Four vertical pipes leave the top of a cabinet and need holding just below the roof. Hoses pull on them; by the time it reaches the holding point the load is up to 850 N sideways on each pipe.

Take x across and y front to rear from the cabinet's centre, z from the floor. The pipes are 101.6 mm in diameter, at (-320, -88), (-160, -88), (0, -88) and (0, 100). They are held at z = 2,228 by bought U-bolts with M10 legs 116 mm apart, each against a 5 mm rubber pad. The frame's top rails have their inner faces at x = ±428.5 and reach from z = 2,188 to 2,288. The nuts must be reachable from above with the roof off. We need 200 a year.

There are 86.4 mm between the front row of pipes and the rear one, so a single member can serve both. An 80 mm wide S235 channel, 50 mm deep and 5 mm thick, leaves 3.2 mm to each pipe, which squeezes the 5 mm pads by 1.8 mm.

It is sawn to 857 mm and welded between the rails with its open side up. The U-bolt legs pass through the flanges, and a spanner reaches their nuts from above. Three pairs of 11 mm holes are in the front flange and one pair in the rear, 28 mm above the underside.

With all four loads taken at mid-span the moment is 3,400 × 857 / 4 = 728 N·m. Through the holes the section modulus is 17.3 cm³, so the stress is 42 MPa. The holes are drilled in a jig, and the channel is powder-coated with the frame.

CAD program (OpenSCAD, mm):

```openscad
// Pipe bridge, way up as fitted. The origin is the middle of its underside, at (0, 6, 2200) in the cabinet.

$fn = 96;

WIDTH = 940;
SHEET = 1.5;
M10_CLEAR = 11;
TUBE_W = 40;
TUBE_X = WIDTH / 2 - SHEET - TUBE_W / 2;
INNER_X = TUBE_X - TUBE_W / 2;
BEARER_W = 80;
CHANNEL_H = 50;
CHANNEL_T = 5;
BEARER_Y = [-660, -240, 320, 660];
MAIN = [101.6, 2, 119, 110, 28];
GAP = 2;
FERRULE_L = MAIN[4];
ELBOW_R = 100;
VALVE_L = 90;
HEADER_L = 70;
CONE_L = 70;
FILTER = [315, 180, 1];  // shell length, place of the outlet, and its side: up or down
PORT_PITCH = 160;
PORT_Y = -218;
TANK_Y = (BEARER_Y[2] + BEARER_Y[3]) / 2;
OUTLET_R = 190;
JOINTS = 2 * (FERRULE_L + GAP);  // what the two clamp joints add to the length of a valve or meter
RISER_Y = PORT_Y + GAP + FERRULE_L + ELBOW_R;
COLUMN_Y = TANK_Y - OUTLET_R - GAP - FERRULE_L - ELBOW_R;
HEADER_Y = COLUMN_Y + ELBOW_R + CONE_L + FILTER[0];
SUPPLY_Y = HEADER_Y - 2 * ELBOW_R - HEADER_L - JOINTS - VALVE_L;
// return, supply, water in, water out; y only picks the flange here:
// the supply pipe stands at 100, not at the 235 reckoned above
PORTS = [[0, RISER_Y], [0, SUPPLY_Y], [-2 * PORT_PITCH, RISER_Y], [-PORT_PITCH, RISER_Y]];
BRIDGE_Y = (RISER_Y + SUPPLY_Y) / 2;
BRIDGE_Z = 2200;
STRAP_Z = 2228;
STRAP = [58, (SUPPLY_Y - RISER_Y - BEARER_W) / 2];
EPS = 0.1;

module channel() {
    difference() {
        translate([-INNER_X, -BEARER_W / 2, 0])
            cube([2 * INNER_X, BEARER_W, CHANNEL_H]);
        translate([-INNER_X - EPS, -BEARER_W / 2 + CHANNEL_T, CHANNEL_T])
            cube([2 * (INNER_X + EPS), BEARER_W - 2 * CHANNEL_T, CHANNEL_H - CHANNEL_T + EPS]);
    }
}

module bridge_drill(side) {
    for (p = PORTS, s = [-1, 1])
        if ((p[1] > BRIDGE_Y) == (side > 0))
            translate([p[0] + s * STRAP[0], side * (BEARER_W - CHANNEL_T) / 2, STRAP_Z - BRIDGE_Z])
                rotate([90, 0, 0])
                    cylinder(d = M10_CLEAR, h = CHANNEL_T + 2 * EPS, center = true);
}

difference() {
    channel();
    bridge_drill(-1);
    bridge_drill(1);
}
```
